The cutting deck of a tracked mower hangs on cranks. At each front corner, one crank pivots on a pin through the chassis rail: 600 pins a year.

Distances run outward from the rail's inner face.

- A plastic bush with a 20.3 mm bore runs through the 40 mm wide rail, from −1 to 50.4 mm.
- The crank is a 6 mm plate from 51 to 57 mm. Its hole is 20.2 mm round, with two flats 16.2 mm apart.
- Crank and pin must turn as one, so that wear stays in the bush.
- The pin must not pull out either way, and the crank must come off from outside.
- The track's inner edge is at 77 mm, and its top lies 60 mm below the pin's axis.
- The crank loads the pin with up to 1,700 N across its axis, through about 83° of slow swing, in wet and dust.

A 20 mm shaft suits the bush with 0.3 mm of play. The load acts 14 mm outside the rail's outer wall, giving 1,700 × 14 = 23.8 N m and about 32 MPa in the tapped shaft.

On the inner side a 28 mm head, 4 mm thick, stops the pin 0.5 mm from the bush. On the outer side two milled flats, 16 mm apart, fit the crank's hole and make both turn together. They also leave a shoulder against which the crank seats.

The flats are 5.6 mm long and the crank is 6 mm thick. An M10 bolt and washer in the pin's end therefore clamp the crank itself, while the bush keeps its play. The bolt comes out from the track side for service.

Head, shaft and thread are lathe work, so free-cutting steel is the natural choice at this modest stress. Zinc plating resists the wet.

CAD program (FreeCAD, mm):

```python
"""Crank pin, along z, outward from the mower's middle; the rail's inner face is at z = 223."""

import math
import FreeCAD as App
import Part
from FreeCAD import Vector

TUBE = 40
RAIL_Y = 243
AXLE_THREAD = 20
CRANK_T = 6
CRANK_Y = 274
CRANK_SHAFT = 20
CRANK_FLATS = 16


def tapped(shape, d, mouth, depth):
    """Blind threads from the face at mouth, with the tap drill's hole beyond them; depth has the sign of the way in."""
    way = Vector(0, 0, math.copysign(1, depth))
    drill = d - PITCH[d] if d < 8 else {8: 6.8, 10: 8.5, 12: 10.2, 16: 14}[d]
    thread = Part.makeCylinder(d / 2, abs(depth), Vector(0, 0, mouth), way)
    bore = Part.makeCylinder(drill / 2, abs(depth) + 3 * PITCH[d], Vector(0, 0, mouth), way)
    return shape.cut(thread).cut(bore)


PITCH = {3: 0.5, 4: 0.7, 5: 0.8, 6: 1, 8: 1.25, 10: 1.5, 12: 1.75, 16: 2}

CRANK_END = CRANK_Y + CRANK_T - 0.4


def crank_seat(shape):
    """Two flats and a thread at the end of a crank's shaft."""
    for x in (-CRANK_FLATS / 2 - CRANK_SHAFT, CRANK_FLATS / 2):
        shape = shape.cut(Part.makeBox(CRANK_SHAFT, 2 * CRANK_SHAFT, CRANK_END - CRANK_Y, Vector(x, -CRANK_SHAFT, CRANK_Y)))
    return tapped(shape, 10, CRANK_END, -AXLE_THREAD)


BUSH_IN = RAIL_Y - TUBE / 2 - 1

head = BUSH_IN - 0.5
pin = Part.makeCylinder(28 / 2, 4, Vector(0, 0, head - 4))
pin = pin.fuse(Part.makeCylinder(CRANK_SHAFT / 2, CRANK_END - head, Vector(0, 0, head))).removeSplitter()
pin = crank_seat(pin)

result = pin
Part.show(result)
```
